- Joins shoulder and elbow of a palletizing robot, axes 1,325 mm apart and parallel.
- Near side, both faces in one plane: the shoulder reducer, 300 across, eighteen M16 in three groups on a 236 circle; the elbow reducer, 222 across, twenty-four M12 on a 184 circle. Each has a dowel on its circle.
- Far side at the elbow, 121 mm from that plane: a bearing journal with a 216 pilot and eight M10 on a 238 circle.
- A balancer's rod pulls with up to 36 kN on a 40 mm pin, 174 from the shoulder axis, to the rear and 9.5° below square to the arm. The rod's eye is 50 wide, its middle 60 behind the reducers' plane.
- Shoulder torque peaks at 11,200 N m.
- Crushable buffers end the travel, and meet this part on its near side. At the shoulder they stand 226 from the axis and 25 in front of the reducers' plane, touch at 92° forward and 47° back from upright, and take 4.2 kJ in 27 mm, so about 156 kN on average; they are slugs of soft aluminium, which thicken as they shorten from 56 to 29, so the force ends near 220 kN. At the elbow they ride on the forearm, about 182 from the axis and 22 in front of that plane, and take 0.9 kJ in 12 mm of their 36, so 75 kN on average and some 92 kN at the end.
- A 38 mm bundle of leads enters at the shoulder and leaves by the front edge below the elbow.
- The shoulder lifts this part's weight. 150 a year.

Weight matters and the leads need a way through, so this is a hollow box: A356, sand-cast round a core, heat-treated to T6 and milled. It is about 264 wide and 130 deep with 22 walls, of which the rear one thins to 16 near the foot. That gives a section modulus near 830 cm³ there, and the peak torque stresses it to some 13.5 MPa. A shoulder buffer's final 220 kN at 226 makes 50 kN m, and so some 60 MPa, over a third of the 165 at which sand-cast A356-T6 yields.

Both reducers sit in shallow seats that centre them, and their dowels run in slots that point at the axis. Behind each seat a cup leaves a floor 27 thick for the screws, with a flat milled track where a steel ring can spread the load of their heads.

The balancer's pin goes through a fork cast into the foot. Its gap is 54, two more than the eye needs on each side, and ends in half rounds to ease the stress at the roots. The cheeks are about 38 thick, so 36 kN presses on the pin's bore with some 12 MPa. Two round holes in the near wall let the core out.

CAD program (build123d, mm):

```python
"""Lower arm. The origin lies on the shoulder axis, 60 behind the reducers' plane; x points to the front, y to the elbow and z to the near side.
Axis 2 is the shoulder and axis 3 the elbow. Constants that end in _Y count from the forearm's middle toward the far side."""

import math
from functools import cache
from typing import NamedTuple
from build123d import *

LOWER_ARM = 1325
MOTOR_2_Y, MOTOR_3_Y = -70, -58  # faces of motors 2 and 3
OUTPUT_Y = 105  # output faces of reducers 2 and 3
ARM_Y = 165  # middle of the lower arm and the balancer
DRAFT = 1.5
LEAD_IN = 0.5
FIT = 0.04  # under the diameter of a bore that takes a bearing's ring, a seal or a cap
GAUGE = (6, 10)  # a reamed hole on each side of every axis takes a gauge with two pins, which sets its zero
SLIP = 0.04
COARSE = {3: 0.5, 4: 0.7, 5: 0.8, 6: 1, 8: 1.25, 10: 1.5, 12: 1.75, 16: 2, 20: 2.5}
CLEARANCE = {3: 3.4, 4: 4.5, 5: 5.5, 6: 6.6, 8: 9, 10: 11, 12: 13.5, 16: 17.5}
UP = (0, 0, 1)
DOWN = (0, 0, -1)
AHEAD = (1, 0, 0)


class Reducer(NamedTuple):
    """A cycloidal reducer; z = 0 is its output face and +z points to the motor"""
    ratio: float
    carrier: float
    long: float
    bore: float
    case: float
    case_z: tuple
    flange: float
    flange_z: tuple
    sunk: float
    case_circle: float
    case_screw: int
    case_count: int
    circle: float
    screw: int
    angles: tuple
    dowel: int
    dowel_angle: float
    cranks: float
    sun: float
    planets_z: tuple
    motor_z: float


GROUPED = tuple(middle + 14 * (k - 2.5) for middle in (60, 180, 300) for k in range(6))
CROWDED = tuple(middle + 13 * (k - 3.5) for middle in (60, 180, 300) for k in range(8))
REDUCER_2 = Reducer(192.4, 300, 140, 56, 353, (11, 134), 395, (37, 65), 0, 374, 12, 28, 236, 16, GROUPED, 12, 120, 114, 32, (21, 33), OUTPUT_Y - MOTOR_2_Y)
REDUCER_3 = Reducer(185, 222, 129, 56, 260, (11, 129), 295, (37, 65), 0, 276, 10, 24, 184, 12, CROWDED, 10, 120, 90, 30, (10, 22), OUTPUT_Y - MOTOR_3_Y)
DOWEL_LONG, SLOT_PLAY = 24, 2  # by the last a dowel's slot is longer than wide
DOWEL_DEEP = DOWEL_LONG / 2 + 2
SMALL_CAP = (90, 62)
SMALL_CAP_BORE = SMALL_CAP[1] - FIT
GLAND = (63, 94, 78)
GLAND_THREAD = (5, 15)
TRUNK_D = 38
CLIP_REACH = 11
PLUG_PORT, PLUG_SEAT = 10, 16  # DIN 908 M10 x 1
DRAIN = 8
DRAIN_THREAD = (12, 1.5, 10)
STOP_RADII, STOP_PAD = (204, 262), (75, 95)  # the lower arm's pad lies between these degrees about axis 2
STOP_Y = 80
DOUBLER = (14, 20)
ARM_DEEP, ARM_WALL, ARM_EDGE = 130, 22, 14
ARM_FOOT_D, ARM_HEAD_D, FOOT_CUP, HEAD_CUP, CUP_FLOOR = 315, 284, 268, 212, 27
ARM_REAR = [(-139, 1180, 600), (-98, 215, 40)]  # from the head down: across, up, radius
ARM_FRONT = [(166, 235, 600), (128, 1065, 1100), (143, 1185, 200)]
CORE_HOLES = [(22, 484), (1, 921)]
ELBOW_PAD, PAD_DIMPLE = [(-40, -201), (23, -201), (19, -164), (-21, -164)], (0, -175, 12)  # from axis 3; x, y, across
FOOT_RING = (200, 266)
HEAD_RING = (146, 206)
ELBOW_DRAIN, ARM_EARTH = (66, 45), (-40, 30)  # radius, z; on the foot's floor
FOOT_CLIP, CLIP_PAD = (85, 75, 17), (24, 54)  # radius, degrees and z of the trunk's clip in the foot's cup; long, wide
ARM_OUTLET, OUTLET_SUNK = (139, -115), 5  # the gland's seat in the front edge, from axis 3
CRANK_R, CRANK_BOSS, FORK_GAP, CRANK_PIN_D, CRANK_ANGLE = 174, 82, 54, 40, 189.5
FORK_RADII, FORK_SWEEP = (110, 260), (158, 228)  # the fork's gap reaches as far as the rod's eye swings with a buffer crushed, and ends in half rounds
CRANK_FLANGE, CRANK_CIRCLE, CRANK_SUNK = (72, 8), 58, 2
JOURNAL_FLANGE = 262
JOURNAL_CIRCLE = 238
JOURNAL_SEAT = 4
JOURNAL_PILOT = 216
FOREARM_WIDE = 130
CRANK = (CRANK_R * math.cos(math.radians(CRANK_ANGLE)), CRANK_R * math.sin(math.radians(CRANK_ANGLE)))
CUT, KEEP, ASIDE = Mode.SUBTRACT, Mode.INTERSECT, Mode.PRIVATE
LEAN = math.tan(math.radians(DRAFT))


def polar(radius, angle, about=(0, 0)):
    return about[0] + radius * math.cos(math.radians(angle)), about[1] + radius * math.sin(math.radians(angle))


def circle_of(across, count, first=None):
    """Evenly spaced places; the first lies half a step off the x axis unless it is given."""
    return [polar(across / 2, (180 / count if first is None else first) + 360 * k / count) for k in range(count)]


def belt(*wheels):
    """The face inside a belt laid anticlockwise round wheels (x, y, radius); a negative radius presses in from outside."""
    spans = []
    for (x0, y0, r0), (x1, y1, r1) in zip(wheels, wheels[1:] + wheels[:1]):
        normal = math.degrees(math.atan2(y1 - y0, x1 - x0) - math.acos(max(-1, min(1, (r0 - r1) / math.hypot(x1 - x0, y1 - y0)))))
        spans.append((Vector(polar(r0, normal, (x0, y0))), Vector(polar(r1, normal, (x1, y1))), normal))
    edges = []
    for (x, y, r), (_, comes, first), (goes, onward, last) in zip(wheels, spans[-1:] + spans, spans):
        sweep_angle = (last - first) % 360 if r > 0 else -((first - last) % 360)
        straight = (onward - goes).length > 0.05
        if r:
            edges.append(Edge.make_three_point_arc(comes, polar(r, first + sweep_angle / 2, (x, y)), goes if straight else onward))
        if straight:
            edges.append(Edge.make_line(goes, onward))
    return Face(Wire(edges))


def bends(*corners):
    """The wheels that round off the inner corners (x, y, radius) of a run of straight lines."""
    wheels = []
    for before, (x, y, r), after in zip(corners, corners[1:], corners[2:]):
        a, b = (Vector(x, y) - Vector(*before[:2])).normalized(), (Vector(*after[:2]) - Vector(x, y)).normalized()
        centre = Vector(x, y) + (b - a).normalized() * (r / math.sqrt((1 + a.dot(b)) / 2))
        wheels.append((centre.X, centre.Y, math.copysign(r, a.cross(b).Z)))
    return wheels


def outline(*corners):
    """The face inside a polygon whose corners (x, y, radius) are rounded."""
    if sum(a[0] * b[1] - a[1] * b[0] for a, b in zip(corners, corners[1:] + corners[:1])) < 0:
        corners = corners[::-1]
    return belt(*bends(corners[-1], *corners, corners[0]))


def oblong(x0, x1, y0, y1, radius=0):
    return outline((x0, y0, radius), (x1, y0, radius), (x1, y1, radius), (x0, y1, radius))


def centred(wide, high, radius=0, at=(0, 0)):
    return oblong(at[0] - wide / 2, at[0] + wide / 2, at[1] - high / 2, at[1] + high / 2, radius)


def round_face(across, at=(0, 0)):
    return Face(Wire.make_circle(across / 2, Plane((*at, 0))))


def oval(x, y, slant, long, wide):
    if long == wide:
        return round_face(wide, (x, y))
    return belt(*[(*polar(way * (long - wide) / 2, slant, (x, y)), wide / 2) for way in (-1, 1)])


def sector(radii, angles, about=(0, 0)):
    (inner, outer), (first, last) = radii, angles
    arcs = [Edge.make_three_point_arc(*[polar(r, a, about) for a in (first, (first + last) / 2, last)][::way]) for r, way in ((outer, 1), (inner, -1))]
    return Face(Wire([arcs[0], Edge.make_line(arcs[0] @ 1, arcs[1] @ 0), arcs[1], Edge.make_line(arcs[1] @ 1, arcs[0] @ 0)]))


def prism(face, start, end, along=Axis.Z, edge=0, taper=0):
    """A face drawn out from start to end. Along Y it is drawn as (x, z), along X as (y, z). edge rounds the end; taper is draft."""
    plane, way = (Plane.XY, 1) if along == Axis.Z else (Plane.XZ, -1) if along == Axis.Y else (Plane.YZ, 1)
    sketch = face.moved(plane.offset(way * start).location)
    heading = along.direction * math.copysign(1, end - start)
    with BuildPart() as solid:
        extrude(sketch, abs(end - start), dir=heading)
        if taper:
            draft(solid.faces().sort_by(along)[1:-1], Plane(sketch.center(), z_dir=heading), taper)
        if edge:
            fillet(solid.faces().sort_by(along)[-(end > start)].edges(), edge)
    return solid.part


def drafted(face, low, high, edge=0, parting=0, along=Axis.Z):
    """A face drawn out to both sides of a mould's parting, with draft."""
    with BuildPart() as solid:
        add(prism(face, parting, high, along, edge, DRAFT))
        add(prism(face, parting, low, along, edge, DRAFT))
    return solid.part


def disc(across, start, end, at=(0, 0), along=Axis.Z):
    return prism(round_face(across, at), start, end, along)


def turned(*profile):
    """A solid of revolution about Z from corners (diameter, z); a third number is the corner's chamfer."""
    corners = [Vector(p[0] / 2, 0, p[1]) for p in profile]
    points = []
    for k, (corner, given) in enumerate(zip(corners, profile)):
        beside = (corners[k - 1], corners[(k + 1) % len(corners)])
        points += [corner + (p - corner).normalized() * given[2] for p in beside] if len(given) > 2 else [corner]
    with BuildPart() as solid:
        revolve(Face(Wire.make_polygon(points)), Axis.Z)
    return solid.part


def ring(bore, across, start, end):
    return turned((bore, start), (across, start), (across, end), (bore, end))


def frame(at, toward):
    """A place whose z axis points that way."""
    return Plane(at, z_dir=toward).location


def spot(place, *at):
    return [round(v, 3) for v in (place * Pos(*at or (0, 0, 0))).position]


class Holes(NamedTuple):
    """Like holes, from their mouths along one way. kind: drilled, flat (a counterbore or spot face), reamed or tapped."""
    name: str
    mouths: list
    along: tuple
    d: float
    depth: float
    kind: str = "drilled"
    fine: float = 0

    @property
    def pitch(self):
        return self.fine or COARSE[self.d]

    @property
    def drill(self):
        """Diameter and full depth of the drill that goes first."""
        if self.kind == "tapped":
            return round(self.d - self.pitch + 0.01, 1), self.depth + 3 * self.pitch
        return (self.d - (0.2 if self.d < 13 else 0.5), self.depth + 0.6) if self.kind == "reamed" else (self.d, self.depth)


def level(places, z):
    return [(x, y, z) for x, y in places]


def hole_at(name, place, *sizes):
    """A hole that goes in against a place's z axis."""
    return Holes(name, [tuple(place.position)], tuple(-Plane(place).z_dir), *sizes)


def radial(name, radius, angle, z, *sizes, about=(0, 0)):
    """A hole that points at the axis of a round wall."""
    return Holes(name, [(*polar(radius, angle, about), z)], (*polar(-1, angle), 0), *sizes)


def drain_port(radius, angle, z, to, about=(0, 0)):
    """The passage from a round wall to a radius inside it, and the thread for its plug."""
    d, pitch, long = DRAIN_THREAD
    return [radial("drain passage", radius, angle, z, d - pitch, radius - to, about=about), radial("drain thread", radius, angle, z, d, long + 3, "tapped", pitch, about=about)]


def cut_holes(*patterns):
    for holes in patterns:
        d, deep = holes.drill
        point = [(d, holes.depth), (d, deep)] if d != holes.d else []
        tool = turned((0, -1), (holes.d, -1), (holes.d, holes.depth), *point, (0, deep + (holes.kind != "flat" and d <= 25) * d / 2 / math.tan(math.radians(59))))
        with Locations(*[frame(mouth, holes.along) for mouth in holes.mouths]):
            add(tool, mode=CUT)


def seat(across, mouth, floor, at=(0, 0), along=Axis.Z, lead=(LEAD_IN, 45)):
    """The room of a bored seat, with its lead-in."""
    way, wide = math.copysign(1, floor - mouth), across + 2 * lead[0] * math.tan(math.radians(lead[1]))
    room = turned((0, -5), (wide, -5), (wide, 0), (across, lead[0]), (across, abs(floor - mouth)), (0, abs(floor - mouth)))
    return room.moved(frame((at[0], mouth, at[1]) if along == Axis.Y else (*at, mouth), along.direction * way))


def gland_threads(name, size, place):
    return Holes(name + " threads", [spot(place, *at) for at in circle_of(size[2], 4)], tuple(-Plane(place).z_dir), *GLAND_THREAD, "tapped")


def gland_holes(name, size, place, wall, sunk=0):
    """The hole and threads for a gland, and its seat if that is sunk in the wall."""
    mouth = place * Pos(0, 0, sunk)
    return [*[hole_at(name + " seat", mouth, size[1] + 2, sunk, "flat")] * bool(sunk), hole_at(name, mouth, size[0], wall, "flat"), gland_threads(name, size, place)]


def output_places(reducer, turn=0):
    """The bolts of a reducer's output face, and its dowel."""
    return [polar(reducer.circle / 2, a + turn) for a in reducer.angles], [polar(reducer.circle / 2, reducer.dowel_angle + turn)]


def dowel_slot(reducer, about=(0, 0), turn=0):
    """The slot for a reducer's dowel: x, y, slant, long, wide. It points at the axis, so the pilot centres and the dowel only clocks"""
    slant, wide = reducer.dowel_angle + turn, reducer.dowel + SLIP
    return *polar(reducer.circle / 2, slant, about), slant, wide + SLOT_PLAY, wide


ARM_HEAD = (0, LOWER_ARM)
ARM_SEAT = ARM_Y - OUTPUT_Y
CUP_SEAT = ARM_SEAT - CUP_FLOOR
JOURNAL_Z = JOURNAL_SEAT - ARM_DEEP / 2
FOOT_TURN = CRANK_ANGLE - 240  # the crank lies in a gap between the groups of bolts
CRANK_SEAT = CRANK_SUNK - ARM_DEEP / 2
CRANK_SCREWS = circle_of(CRANK_CIRCLE, 2, CRANK_ANGLE + 90)
FOOT_PORTS = [polar(70, a) for a in (165, 345)]
ARM_GLAND = frame((ARM_OUTLET[0], LOWER_ARM + ARM_OUTLET[1], 0), AHEAD)
CLIP_SEAT = Rot(0, 0, FOOT_CLIP[1] - 90) * Pos(0, FOOT_CLIP[0], FOOT_CLIP[2]) * Rot(0, 180, 0)
ARM_INSIDE, ELBOW_PAD_TOP = ARM_DEEP / 2 - ARM_WALL, ARM_Y - FOREARM_WIDE / 2 - 5


def shifted(places, by):
    return [(x + by[0], y + by[1]) for x, y in places]


def arm_joint_holes(name, reducer, about, turn):
    return Holes(name + " bolt holes", level(shifted(output_places(reducer, turn)[0], about), ARM_SEAT), DOWN, CLEARANCE[reducer.screw], CUP_FLOOR + 4)


ARM_SLOTS = {"foot": dowel_slot(REDUCER_2, turn=FOOT_TURN), "head": dowel_slot(REDUCER_3, ARM_HEAD)}
LOWER_ARM_HOLES = {h.name: h for h in [
    arm_joint_holes("foot", REDUCER_2, (0, 0), FOOT_TURN),
    arm_joint_holes("head", REDUCER_3, ARM_HEAD, 0),
    Holes("drain hole", [(ELBOW_DRAIN[0], LOWER_ARM, ARM_SEAT)], DOWN, DRAIN, ARM_SEAT - ELBOW_DRAIN[1]),
    *drain_port(ARM_HEAD_D / 2 - ELBOW_DRAIN[1] * LEAN, 0, ELBOW_DRAIN[1], ELBOW_DRAIN[0] - 2, ARM_HEAD),
    hole_at("clip thread", CLIP_SEAT * Pos(TRUNK_D / 2 + CLIP_REACH, 0, 0), 6, 12, "tapped"),
    Holes("earth thread", [(*ARM_EARTH, CUP_SEAT - 2)], UP, 6, 9, "tapped"),
    radial("shoulder gauge hole", STOP_RADII[1], 90, ARM_Y - STOP_Y, GAUGE[0], GAUGE[1] + 1, "reamed"),
    radial("elbow gauge hole", -ELBOW_PAD[0][1], 270, ARM_Y - STOP_Y - 5, GAUGE[0], GAUGE[1] + 1, "reamed", about=ARM_HEAD),
    Holes("journal threads", level(shifted(circle_of(JOURNAL_CIRCLE, 8), ARM_HEAD), JOURNAL_Z), UP, 10, 26, "tapped"),
    Holes("crank pin seat", [(*CRANK, -ARM_DEEP / 2)], UP, CRANK_FLANGE[0] + 2, CRANK_SUNK, "flat"),
    Holes("crank pin threads", level(shifted(CRANK_SCREWS, CRANK), CRANK_SEAT), UP, 6, 15, "tapped"),
    Holes("port seats", level(FOOT_PORTS, CUP_SEAT - 2), UP, PLUG_SEAT + 4, 2, "flat"),
    Holes("grease ports", level(FOOT_PORTS, CUP_SEAT), UP, PLUG_PORT, CUP_FLOOR + 2, "tapped", 1),
    *gland_holes("outlet", GLAND, ARM_GLAND, 2 * ARM_WALL + OUTLET_SUNK, OUTLET_SUNK),
]}


@cache
def lower_arm_body():
    foot, head, crank = (0, 0, ARM_FOOT_D / 2), (*ARM_HEAD, ARM_HEAD_D / 2), (*CRANK, CRANK_BOSS / 2)
    front = bends((foot[2], 0), *ARM_FRONT, (head[2], LOWER_ARM))
    rear = bends((-head[2], LOWER_ARM), *ARM_REAR, (CRANK[0] - crank[2], CRANK[1] + 40))
    near, pad = ARM_DEEP / 2, sector(STOP_RADII, STOP_PAD)
    with BuildPart() as arm:
        add(drafted(belt(foot, *front, head, *rear, crank), -near, near, ARM_EDGE))
        add(prism(round_face(ARM_FOOT_D - 4), near - ARM_EDGE, near, taper=DRAFT))  # the lip round the reducer's seat
        add(prism(pad.fillet_2d(5, pad.vertices()), near - 1, ARM_Y - STOP_Y + 17, edge=3, taper=DRAFT))
        add(prism(outline(*[(x, y + LOWER_ARM, 5) for x, y in ELBOW_PAD]), near - 1, ELBOW_PAD_TOP, edge=3, taper=DRAFT))
        add(turned((0, -2), (PAD_DIMPLE[2] / 2, -2), (1.25 * PAD_DIMPLE[2], 1), (0, 1)).moved(Pos(PAD_DIMPLE[0], LOWER_ARM + PAD_DIMPLE[1], ELBOW_PAD_TOP)), mode=CUT)
    return arm.part


@cache
def lower_arm_room():
    """The hollow shaft, the cups over the bolts, the clip's pad and the fork for the balancer's rod"""
    inner, far = ARM_INSIDE, -ARM_DEEP / 2 - 25
    (front_low, front_neck, _), (rear_high, rear_low) = ARM_FRONT, ARM_REAR
    foot, head = (0, 0, -FOOT_CUP / 2 - ARM_WALL), (*ARM_HEAD, -HEAD_CUP / 2 - ARM_WALL)

    def corner(x, cup, way):
        return x, cup[1] + way * math.sqrt((10 - cup[2]) ** 2 - x**2), 10

    waist = bends((front_low[0] - ARM_WALL, 100), (front_low[0] - ARM_WALL, front_low[1], 200), (front_neck[0] - ARM_WALL + 3, front_neck[1], 600), (front_neck[0] - ARM_WALL + 14, LOWER_ARM - 90))
    shaft = belt(corner(rear_low[0] + ARM_WALL + 6, foot, 1), foot, corner(front_low[0] - ARM_WALL - 14, foot, 1), *waist,
                 corner(front_neck[0] - ARM_WALL + 2, head, -1), head, corner(rear_high[0] + ARM_WALL + 9, head, -1))
    with BuildPart() as room:
        add(drafted(shaft, -inner, inner, 10))
        add(prism(offset(sector(STOP_RADII, STOP_PAD), DOUBLER[1], mode=ASIDE).face(), inner + 1, inner - DOUBLER[0], taper=5), mode=CUT)
        for across, at in ((FOOT_CUP + 8, (0, 0)), (HEAD_CUP + 1, ARM_HEAD)):
            add(prism(round_face(across, at), -ARM_DEEP / 2, CUP_SEAT - 2, edge=2, taper=0.5))
            add(prism(round_face(across, at), -ARM_DEEP / 2, far, taper=3))
        with BuildPart(mode=ASIDE) as pad:  # it stays inside the foot ring's bore
            add(prism(centred(*CLIP_PAD[::-1], 6, (TRUNK_D / 2 - 4, 0)), FOOT_CLIP[2] - CUP_SEAT, 0, taper=5).moved(CLIP_SEAT))
            add(prism(round_face(FOOT_RING[0] - 3), CUP_SEAT, FOOT_CLIP[2] - 1, taper=DRAFT), mode=KEEP)
        add(pad.part, mode=CUT)
        add(prism(centred(120, 60, 12, (35, -4)), 96, 30 - foot[2], Axis.Y))
        add(prism(centred(110, 52, 12, (0, -4)), LOWER_ARM + head[2] - 20, LOWER_ARM - 60, Axis.Y))
        add(prism(sector(FORK_RADII, FORK_SWEEP), -FORK_GAP / 2, FORK_GAP / 2))
        for angle in FORK_SWEEP:
            add(disc(FORK_GAP, *FORK_RADII, along=Axis.X).moved(Rot(0, 0, angle)))
    return room.part


near = ARM_DEEP / 2
with BuildPart() as arm:
    add(lower_arm_body())
    add(lower_arm_room(), mode=CUT)
    add(seat(REDUCER_2.carrier, near, ARM_SEAT), mode=CUT)
    add(seat(REDUCER_3.carrier, near, ARM_SEAT, ARM_HEAD), mode=CUT)
    for slot in ARM_SLOTS.values():
        add(prism(oval(*slot), ARM_SEAT + 1, ARM_SEAT - DOWEL_DEEP), mode=CUT)
    for (bore, across), at in ((FOOT_RING, (0, 0)), (HEAD_RING, ARM_HEAD)):
        add(ring(bore - 1, across + 1, CUP_SEAT - 3, CUP_SEAT).moved(Pos(*at)), mode=CUT)
    add(disc(JOURNAL_FLANGE + 4, -near - 1, JOURNAL_Z, ARM_HEAD), mode=CUT)
    add(seat(JOURNAL_PILOT, JOURNAL_Z, JOURNAL_Z + 10, ARM_HEAD), mode=CUT)
    for at in CORE_HOLES:
        add(seat(SMALL_CAP_BORE, near, near - ARM_WALL - 1, at), mode=CUT)
    add(disc(CRANK_PIN_D, -near - 1, near + 1, CRANK), mode=CUT)
    cut_holes(*LOWER_ARM_HOLES.values())

result = arm.part
```
